A flooded pool cleaner needs 40,000 a year of the part under its cover that holds shafts and wheels in line. With x forward, y left and z up from the floor, a 6 mm drive shaft at x = 0 and a gear shaft at x = 44, both at z = 87.5, arrive with gears fitted and run in 19 x 6 mm bearings starting at y = −52 and 73, and at y = 31.5 and 73; a jammed wheel loads the first with 91 N. It rests at z = 75 on posts at (103, −20), (−68, 50) and (−30, −40), lets a 62 mm tube at x = 38, a 35 mm riser at x = −22 and the riser's two 10 mm screw posts at (−32, 24) and (−12, −24) through, and carries a turbine housing (y = 39.6 to 71, screwed down at z = 85.1 at (76, 45.5) and (−50, 56)), the tube's screw at (64, −31, 103), and two axle blocks at x = 120 and −65, whose toothed feet at z = 77.4 slide 1.5 mm each way under screws at y = −42.5, 14.5 mm to either side. The blocks' 9.8 mm noses, round the wheels' axles, reach out through the right side at z = 87.5 and slide with them.

The hard part is getting shafts with gears already on them into closed bearing seats. I leave a slot about 7 mm wide above each seat, wider where the gear's sleeve passes. The shafts drop in from above, and the bearings, pushed on from the side, then close the way out.

ABS is stiff enough and stays out of the sun. It is moulded, parted just under the axles, with a slide on each side for the seats. These are 18.95 mm across, so a 19 mm ring sits tight. At 91 N the seat sees 91 / (19 × 6) = 0.8 MPa.

A 2.4 mm deck inside a rim from z = 66 to 98 makes a stiff tray. The turbine's bay is open right through, with a shelf at each end for the housing's ears. Ribs run under the axle blocks. Vee teeth of 0.5 mm pitch round their screws stop the blocks from creeping under belt pull.

The part in FreeCAD (millimetres):

```python
"""Frame."""

import math
import FreeCAD as App
import Part
from FreeCAD import Vector

WALL = 2.4
DRAFT = math.tan(math.radians(1))
LEAST = math.tan(math.radians(0.6))  # draft of ribs, bores and tall walls
LEAD_IN = 0.4
PILOT_D, CLEAR_D, BOSS_D = 3.3, 4.6, 9
BEARING_D = 19
BEARING_W = 6
SHOULDER_D = 14
SHAFT_D = 6
TYRE_D = 175
AXLE_Z = TYRE_D / 2
FRONT_X, REAR_X = 120, -65
BLOCK_Y = -48.5
BLOCK_SCREW_X = 14.5
BLOCK_SCREW_Y = 6
BELT_SLIDE = 1.5
BLOCK_NOSE_D, SERRATION, SERRATED_Y = 9.8, 0.5, (1.5, 10.5)  # vee teeth under each screw lock the block on the deck
MODULE = 1
TURBINE_TEETH = 16
WHEEL_TEETH = 72
GEAR_X = MODULE * (TURBINE_TEETH + WHEEL_TEETH) / 2
CHAMBER_R = 42.5
LOBE_Y = (51.6, 63.8)
GEAR_SLEEVE_D = 9.4
CASE_SCREWS = [(76, 45.5), (-50, 56)]
NOSE_X = 135
NOSE_SLANT = 0.57
POSTS = [(103, -20), (-68, 50), (-30, -40)]
FRAME_RIGHT, FRAME_LEFT, FRAME_REAR, FRAME_GAP, BAY_WALL_Y, BAY_REAR = -51.5, 74, -90, 10, 36.5, -56.5
FRAME_FOOT, FRAME_DECK, FRAME_WAIST, FRAME_TOP, SEAT_R = 66, 75, AXLE_Z - WALL, 98, 12.5
DECK_TOP = FRAME_DECK + WALL
OPENING = [(-72, 8), (-52, -10), (-31, -23), (-12, -31), (12, -33), (38, -34), (66, -22), (92, -6), (101, 14), (85, 29.5), (62, 32.6), (38, 32.8),
           (0, 32.3), (-40, 32), (-68, 26)]
RIGHT_BEARING_Y, LEFT_BEARING_Y, INNER_BEARING_Y = -52, 73, 31.5  # each bearing's -y face
DECK_RIBS = [((FRONT_X, FRAME_RIGHT + 1), (FRONT_X, 6)), ((FRAME_REAR + 1, -15), (-39, FRAME_RIGHT + 1))]  # under the axle blocks
TUBE_LUG = (64, -31)
LUG_Z = 103


def box_corners(x0, x1, y0, y1):
    return [(x0, y0), (x1, y0), (x1, y1), (x0, y1)]


def shifted(points, inset):
    """The points of an anticlockwise outline moved inward."""
    count, moved = len(points), []
    for k, (x, y) in enumerate(points):
        normals = []
        for (x0, y0), (x1, y1) in ((points[k - 1], points[k]), (points[k], points[(k + 1) % count])):
            run = math.hypot(x1 - x0, y1 - y0)
            normals.append(((y0 - y1) / run, (x1 - x0) / run))
        (ax, ay), (bx, by) = normals
        mitre = inset / (1 + ax * bx + ay * by)
        moved.append((x + (ax + bx) * mitre, y + (ay + by) * mitre))
    return moved


def outline(points, height=0, inset=0):
    """A closed polygon at a height."""
    corners = [Vector(x, y, height) for x, y in shifted(points, inset)]
    return Part.makePolygon(corners + corners[:1])


def drafted(points, start, end, inset=0, slope=DRAFT):
    """Two outlines to loft between: the one at the end is smaller by the draft."""
    return [outline(points, start, inset), outline(points, end, inset + abs(end - start) * slope)]


def waisted(points, low, parting, high, inset=0, slope=DRAFT):
    """Three outlines to loft through: draft both ways from the parting."""
    return [outline(points, z, inset + abs(z - parting) * slope) for z in (low, parting, high)]


def tapered(sections):
    return Part.makeLoft(sections, True, True)


def profile(points, y=0):
    """A closed face seen from the right: x forward, z up, at y; a point with a third entry is the middle of an arc."""
    ring = [Vector(p[0], y, p[1]) for p in [*points, points[0]]]
    edges, k = [], 0
    while k < len(points):
        if k + 1 < len(points) and len(points[k + 1]) == 3:
            edges.append(Part.Arc(ring[k], ring[k + 1], ring[k + 2]).toShape())
            k += 2
        else:
            edges.append(Part.makeLine(ring[k], ring[k + 1]))
            k += 1
    return Part.Face(Part.Wire(edges))


def turned(points, at=(0, 0, 0), way=(0, 0, 1)):
    """A profile of (radius, length) revolved about a line along y or z."""
    at, way = Vector(at), Vector(way)
    way.normalize()
    side = Vector(0, 0, 1) if way.y else Vector(way.z, 0, 0)
    ring = [at + side * radius + way * length for radius, length in points]
    return Part.Face(Part.makePolygon(ring + ring[:1])).revolve(at, way, 360)


def rod(start, end, diameter, slope=0):
    """A pin between two points that narrows by its draft."""
    run = Vector(end) - Vector(start)
    length = run.Length
    return turned([(0, 0), (diameter / 2, 0), (diameter / 2 - length * slope, length), (0, length)], start, run)


def post(at, start, end, diameter, slope=LEAST):
    return rod((*at, start), (*at, end), diameter, slope)


def pilot(at, way, depth):
    """A cored hole for a thread-forming screw, with its lead-in."""
    r, taper = PILOT_D / 2, depth * DRAFT / 2
    return turned([(0, 0), (r + taper + LEAD_IN, 0), (r + taper, LEAD_IN), (r - taper, depth), (0, depth)], at, way)


def seat(at, way, through):
    """A bearing's seat, 0.05 tight, with lead-in and shoulder, and the hole behind it."""
    r = BEARING_D / 2 - 0.025
    return turned([(0, 0), (r + LEAD_IN, 0), (r + 0.07, LEAD_IN), (r, BEARING_W - 2.9), (r, BEARING_W), (SHOULDER_D / 2, BEARING_W),
                   (SHOULDER_D / 2, through), (0, through)], at, way)


def serrations(x, half, y0, y1, z):
    """A patch of vee teeth that run along y and hang under the height z."""
    count = round(half / SERRATION)
    teeth = [(x + k * SERRATION / 2, z - SERRATION / 2 * (k % 2)) for k in range(-2 * count, 2 * count + 1)]
    return profile([*teeth, (teeth[-1][0], z + 0.5), (teeth[0][0], z + 0.5)], y0).extrude(Vector(0, y1 - y0, 0))


def nose_x(y, behind=0):
    return NOSE_X - NOSE_SLANT * y - behind


def frame_edge(y):
    return nose_x(y, FRAME_GAP), y


BAY_Y = (BAY_WALL_Y + WALL + 0.1, FRAME_LEFT - WALL - 0.1)
FRAME = [frame_edge(FRAME_RIGHT), frame_edge(FRAME_LEFT), (FRAME_REAR + 20, FRAME_LEFT), (FRAME_REAR, BAY_Y[0]), (FRAME_REAR, FRAME_RIGHT)]
MAIN_ROOM = [frame_edge(FRAME_RIGHT), frame_edge(BAY_Y[0]), *FRAME[3:]]
CORNER_ROOM = [(BAY_REAR, BAY_WALL_Y), (BAY_REAR, FRAME_LEFT), FRAME[2], (FRAME_REAR - 1.4, BAY_WALL_Y)]
BAY = [(nose_x(BAY_Y[0], FRAME_GAP + 2.9), BAY_Y[0]), (nose_x(BAY_Y[1], FRAME_GAP + 2.9), BAY_Y[1]), (BAY_REAR, BAY_Y[1]), (BAY_REAR, BAY_Y[0])]
OUTER_SEATS = [(0, LEFT_BEARING_Y + BEARING_W, -1), (GEAR_X, LEFT_BEARING_Y + BEARING_W, -1), (0, RIGHT_BEARING_Y, 1)]  # x, y of the mouth, way in
BLOCK_SCREWS = [(x + side * BLOCK_SCREW_X, BLOCK_Y + BLOCK_SCREW_Y) for x in (FRONT_X, REAR_X) for side in (1, -1)]


def seat_boss(x, y, flat=None):
    """The outline round a bearing seat: round above the axle, and round or flat below the parting."""
    r = SEAT_R
    under = [(x - r - 0.2, flat), (x + r + 0.2, flat)] if flat else [(x - r, FRAME_WAIST), (x, FRAME_WAIST - r + 1.5, "arc"), (x + r, FRAME_WAIST)]
    return profile([*under, (x + r, AXLE_Z), (x, AXLE_Z + r, "arc"), (x - r, AXLE_Z)], y)


def frame_cores():
    """The bearing seats, and the window through which the inner seat's core is drawn."""
    seats = [seat((x, y, AXLE_Z), (0, way, 0), BEARING_W + 3.4) for x, y, way in OUTER_SEATS]
    inner = seat((GEAR_X, INNER_BEARING_Y, AXLE_Z), (0, 1, 0), BEARING_W + 2.5)
    r, length = BEARING_D / 2 + LEAD_IN, INNER_BEARING_Y - RIGHT_BEARING_Y + 1
    window = turned([(0, 0), (r + 0.1, 0), (r, 5), (r, length), (0, length)], (GEAR_X, RIGHT_BEARING_Y - 1, AXLE_Z), (0, 1, 0))
    return [*seats, inner.fuse(window)]


def shaft_slots():
    """Open slots: for each axle, with room to tension its belt, and over each bearing seat, so that both shafts are laid in with their gears."""
    axle, shaft, sleeve = BLOCK_NOSE_D / 2 + BELT_SLIDE + 0.6, SHAFT_D / 2 + 0.6, GEAR_SLEEVE_D / 2 + 0.6
    left = (BAY_Y[1] - 1, LEFT_BEARING_Y + BEARING_W + 1)
    slots = [*((x, axle, (FRAME_RIGHT - 1, FRAME_RIGHT + 3.2), BLOCK_NOSE_D / 2 + 0.6) for x in (FRONT_X, REAR_X)),
             (0, 5.3, (BAY_WALL_Y - 1, BAY_WALL_Y + 3.2), 4), (0, shaft, (RIGHT_BEARING_Y - 1, RIGHT_BEARING_Y + BEARING_W + 3), 0),
             (0, shaft, left, 0), (GEAR_X, shaft, (INNER_BEARING_Y - 1, BAY_Y[0] + 0.8), 0), (GEAR_X, sleeve, left, 0)]
    return [tapered(drafted(box_corners(x - half, x + half, *ys), AXLE_Z + SEAT_R + 1, AXLE_Z - below)) for x, half, ys, below in slots]


def deck_opening():
    curve = Part.BSplineCurve()
    curve.interpolate(Points=[Vector(x, y, FRAME_DECK) for x, y in OPENING], PeriodicFlag=True)
    return Part.Face(Part.Wire([curve.toShape()]))


swell = (FRAME_WAIST - FRAME_DECK) * LEAST
frame = tapered(waisted(FRAME, FRAME_FOOT, FRAME_WAIST, FRAME_TOP, slope=LEAST))
for room in (MAIN_ROOM, CORNER_ROOM):
    frame = frame.cut(tapered(drafted(room, FRAME_TOP, DECK_TOP, WALL - 0.1, slope=LEAST)))
    frame = frame.cut(tapered(drafted(room, FRAME_FOOT, FRAME_DECK, WALL - swell, slope=LEAST)))
frame = frame.cut(tapered(waisted(BAY, FRAME_FOOT, FRAME_WAIST, FRAME_TOP, slope=-LEAST)))
frame = frame.cut(deck_opening().extrude(Vector(0, 0, WALL)))

# shelves for the turbine housing
shelves = [[(64, BAY_Y[0] - 1), (nose_x(BAY_Y[0], FRAME_GAP + 1), BAY_Y[0] - 1), (nose_x(LOBE_Y[0] - 1, FRAME_GAP + 1), LOBE_Y[0] - 1),
            (64, LOBE_Y[0] - 1)], box_corners(BAY_REAR - 1, -CHAMBER_R - 1.5, BAY_Y[0] - 1, BAY_Y[1] + 1)]
for shelf, at in zip(shelves, CASE_SCREWS):
    frame = frame.fuse(Part.Face(outline(shelf, FRAME_WAIST)).extrude(Vector(0, 0, -WALL))).removeSplitter()
    frame = frame.fuse(post(at, FRAME_WAIST - 1, FRAME_WAIST - 17, BOSS_D)).removeSplitter()
    frame = frame.cut(pilot((*at, FRAME_WAIST), (0, 0, -1), 15))

# bosses round the bearing seats
for x, y, way in [*OUTER_SEATS, (GEAR_X, RIGHT_BEARING_Y, 1)]:
    length = 2 if way > 0 else y - BAY_Y[1] - 0.4
    frame = frame.fuse(seat_boss(x, y).extrude(Vector(0, way * length, 0))).removeSplitter()
for x, root, tip in ((0, FRAME_RIGHT + 1, RIGHT_BEARING_Y + BEARING_W + 2), (GEAR_X, BAY_Y[0] - 0.4, INNER_BEARING_Y)):
    frame = frame.fuse(seat_boss(x, root, flat=FRAME_DECK).extrude(Vector(0, tip - root, 0))).removeSplitter()
    lean = math.copysign(1, tip - root)
    face = [(tip, FRAME_DECK + 0.01), (tip + lean, FRAME_DECK + 0.01), (tip + lean, FRAME_TOP + 3), (tip - lean * 26 * LEAST, FRAME_TOP + 3)]
    corners = [Vector(x - SEAT_R - 1, y, z) for y, z in face]
    trim = Part.Face(Part.makePolygon(corners + corners[:1])).extrude(Vector(2 * SEAT_R + 2, 0, 0))
    frame = frame.cut(trim.common(Part.makeBox(400, 400, 40, Vector(-200, -200, DECK_TOP))))
    hollow = tapered(drafted(box_corners(x - SEAT_R + 2, x + SEAT_R - 2, *sorted((tip - 2 * lean, tip - 4.8 * lean))), FRAME_DECK,
                             FRAME_WAIST))
    frame = frame.cut(hollow.cut(rod((x, root, AXLE_Z), (x, tip, AXLE_Z), 2 * SEAT_R - 1.6)))
frame = frame.cut([*frame_cores(), *shaft_slots()])

for a, b in DECK_RIBS:
    rib = tapered(drafted(box_corners(0, math.dist(a, b), -1, 1), FRAME_DECK + 1, FRAME_FOOT, slope=LEAST))
    turn = math.degrees(math.atan2(b[1] - a[1], b[0] - a[0]))
    rib.Placement = App.Placement(Vector(*a, 0), App.Rotation(Vector(0, 0, 1), turn))
    frame = frame.fuse(rib).removeSplitter()
for at in BLOCK_SCREWS:
    frame = frame.fuse(post(at, FRAME_DECK + 1, DECK_TOP - 14, BOSS_D - 0.4)).removeSplitter()
    frame = frame.cut(pilot((*at, DECK_TOP), (0, 0, -1), 12))
    frame = frame.cut(serrations(at[0], 5 + BELT_SLIDE, BLOCK_Y + SERRATED_Y[0] - 0.5, BLOCK_Y + SERRATED_Y[1] + 0.5, DECK_TOP))
frame = frame.fuse(post(TUBE_LUG, FRAME_DECK + 1, LUG_Z, BOSS_D)).removeSplitter()
frame = frame.cut([pilot((*TUBE_LUG, LUG_Z), (0, 0, -1), 16), post(TUBE_LUG, FRAME_DECK, LUG_Z - 18, 4.6)])
frame = frame.cut([post(at, FRAME_DECK, DECK_TOP, CLEAR_D, 0) for at in POSTS]).removeSplitter()

result = frame
Part.show(result)
```
